- Corner post of an instrument frame, 1,502.4 mm high. Heights run from its foot, depths from its front face.
- On the opening's side: 40 mm high cross tubes at foot and head, a rack rail at depth 3 to 6, and a shelf bracket at height 408 to 438.
- Behind, at depth 20: side tubes at foot and head, and a pump ledger with its top at 635.
- In front: a bezel with M4 threads 7 mm from the opening, at 131, 751 and 1,371. Beside it are strips with M4 threads 23 mm from the opening, at 212, 812, 1,012 and 1,412. No screw may show in front.
- On the outer side: a sheet held by M4 screws at depth 10, at heights 992 and 1,432.
- Weight: half of 450 kg on two posts, 225 × 9.81 / 2 = 1.1 kN.
- A seized pump rotor pushes the ledger's end sideways with about 2.3 kN, once. The post may then bend, but must hold.
- 20 a year.

The post joins tubes, rail and ledger by welds, and carries trim whose screws must stay hidden. I saw it from 30 × 20 × 2 box tube in S235, which welds readily and needs no tooling for 20 a year.

The 30 mm width takes two rows of trim screws, 16 mm apart. Each screw has a 4.5 mm hole in the front wall and a 7.6 mm hole behind it. The 7 mm head passes through the rear hole and clamps on the inside of the front wall. The side sheet's two screws thread into the 2 mm wall.

At a pair of trim holes about 153 mm² of steel remains, so the weight gives 1,100 / 153 = 7 MPa.

The rotor crash is different. Between the cross tubes, 2.3 kN bends the post with about 0.79 kN m. On a section modulus of 1,340 mm³ that is over 500 MPa, against a yield of 235. The post will bend for good; whether it holds is still to be tested.

The model, in OpenSCAD:

```openscad
// Tall front post.
// The origin is the post's middle: its foot lies at z = -751.2, its front face at y = -10, and the opening toward -x.
// The heights in the constants below count from the floor, 88 under the foot.

$fn = 96;
eps = 0.01;

function row(n, pitch, middle = 0) = [for (k = [0 : n - 1]) middle + (k - (n - 1) / 2) * pitch];

CLEAR = 4.5;      // M4
HEAD_PASS = 7.6;  // lets the head of an M4 cap screw into a box tube
SHEET_SCREW = 4;
U = 44.45;
TALL_UNITS = 32;
BAY_X = 280;
OPENING = 486;
POST_W = 30;
FRONT_POST_D = 20;
CROSS_H = 40;
TUBE_WALL = 2;
TUBE_R = 3;
BASE_Z = 28;
BASE_H = 60;
FRAME_Z = BASE_Z + BASE_H;
SILL_Z = FRAME_Z + CROSS_H;
TALL_HEAD = SILL_Z + TALL_UNITS * U;
TALL_TOP = TALL_HEAD + CROSS_H;
INNER_POST = BAY_X - (OPENING + POST_W) / 2;
FRONT_POST = FRONT_POST_D / 2;
BEZEL_SCREW_X = OPENING / 2 + 7;
TALL_BEZEL_SCREWS = row(3, 620, (FRAME_Z + TALL_TOP) / 2);
STRIP_SCREW_X = -14;
STRIP_SCREWS = [300, 900, 1100, 1500];
SIDE_SHEET_SCREWS = [1080, 1520];

middle = [-INNER_POST, FRONT_POST, (FRAME_Z + TALL_TOP) / 2];

// [x, z] of the screws through the front face
trim_screws = concat(
    [for (z = TALL_BEZEL_SCREWS) [BEZEL_SCREW_X - BAY_X, z]],
    [for (z = STRIP_SCREWS) [STRIP_SCREW_X, z]]
);

// A rectangle with corner radius r, extruded about the origin.
module pad(w, h, length, r) {
    linear_extrude(length, center = true)
        offset(r) square([w - 2 * r, h - 2 * r], center = true);
}

// A hole from the face at z = 0 up to z = depth.
module drill(d, depth) {
    translate([0, 0, -eps]) cylinder(d = d, h = depth + 2 * eps);
}

module box_tube(w, h, length, wall = TUBE_WALL, r = TUBE_R) {
    difference() {
        pad(w, h, length, r);
        pad(w - 2 * wall, h - 2 * wall, length + 2 * eps, r - wall);
    }
}

// Every hole in the post, placed in the frame of the whole rack.
module post_holes() {
    for (s = trim_screws) {
        translate([s[0], 0, s[1]]) rotate([-90, 0, 0]) drill(CLEAR, TUBE_WALL);
        translate([s[0], FRONT_POST_D, s[1]]) rotate([90, 0, 0]) drill(HEAD_PASS, TUBE_WALL);
    }
    for (z = SIDE_SHEET_SCREWS)
        translate([POST_W / 2 - INNER_POST, FRONT_POST, z])
            rotate([0, -90, 0]) drill(SHEET_SCREW, TUBE_WALL);
}

difference() {
    box_tube(POST_W, FRONT_POST_D, 2 * (middle[2] - FRAME_Z));
    translate(-middle) post_holes();
}
```
